The lower bay of a cabinet holds a 69 kg vacuum pump over an oil drip tray, and needs a floor that closes it from below and carries the tray. The floor lies on two side rails, 40 mm wide with inner faces 740 mm apart, and on two steel channels that cross between them at the same height. Four M8 studs from the pump's rubber mounts pass down through tray, floor and channels; from the cabinet's centre they stand 104 mm to each side, 169.2 mm to the front and 170.8 mm to the rear. There is room for 790 mm across, between the pins of the side doors' stays, and 657 mm front to rear, between the corner posts. The stays sweep over the floor's edges 5.5 mm above the rails. Build rate: 60 cabinets a year, one floor in each.

The pump's weight need not bend this sheet. Each mount brings down 69 x 9.81 / 4 = 170 N directly over a channel, so the floor is only squeezed between tray and channel there, and elsewhere carries little more than the tray.

That allows a plain flat sheet of 2 mm DC01 steel, about 8 kg. It is laser-cut, welded to the side rails and powder coated with the frame.

At 780 mm wide it laps each side rail by 20 mm, enough to rest on and weld to, and stays clear of the stay pins. At 654 mm deep it leaves 1.5 mm to each corner post, so it goes in without fitting. I give it no turned-up rim: the stays pass only 3.5 mm above its top face and would strike one.

Four 9 mm holes take the M8 studs with 0.5 mm to spare all round. They follow the pump, so the pattern sits 0.8 mm behind the sheet's centre. The corners have a 5 mm radius.

CAD program (FreeCAD, mm):

```python
"""Floor."""

import FreeCAD as App
import Part
from FreeCAD import Vector

CLEAR = {3: 3.4, 4: 4.5, 5: 5.5, 6: 6.6, 8: 9, 12: 13}
DEPTH = 740
PLATE = 2  # inner sheet work
MID_Y = DEPTH / 2
ROOM_D = 380
WALL = 20
SEAL_Y = -22  # front face of the vacuum chamber above, from the cabinet's front; the pump's place follows from it
BACK_Y = SEAL_Y + ROOM_D
BOX_END = BACK_Y + WALL
FLOOR_W, FLOOR_D = 780, 654
KF_WEB = 3.9
PORT_L = 35
NIPPLE_L = 130
VALVE_A = 65
PUMP_INLET = 245
PUMP_FEET_L = 340
PUMP_FEET_W = 208
NIPPLE_Y = BOX_END + PORT_L + KF_WEB
VALVE_Y = NIPPLE_Y + NIPPLE_L + KF_WEB + VALVE_A
PUMP_Y = VALVE_Y - PUMP_INLET


def grid(along, across, z=0):
    return [Vector(i * along / 2, k * across / 2, z) for i in (-1, 1) for k in (-1, 1)]


PUMP_FEET = grid(PUMP_FEET_W, PUMP_FEET_L)

floor = Part.makeBox(FLOOR_W, FLOOR_D, PLATE, Vector(-FLOOR_W / 2, -FLOOR_D / 2, 0))
corners = [e for e in floor.Edges if e.BoundBox.ZLength > PLATE / 2]
floor = floor.makeFillet(5, corners)

# Holes under the pump's feet
pump_at = Vector(0, PUMP_Y - MID_Y, -1)
holes = [Part.makeCylinder(CLEAR[8] / 2, PLATE + 2, pump_at + foot) for foot in PUMP_FEET]
floor = floor.cut(holes)

result = floor
Part.show(result)
```
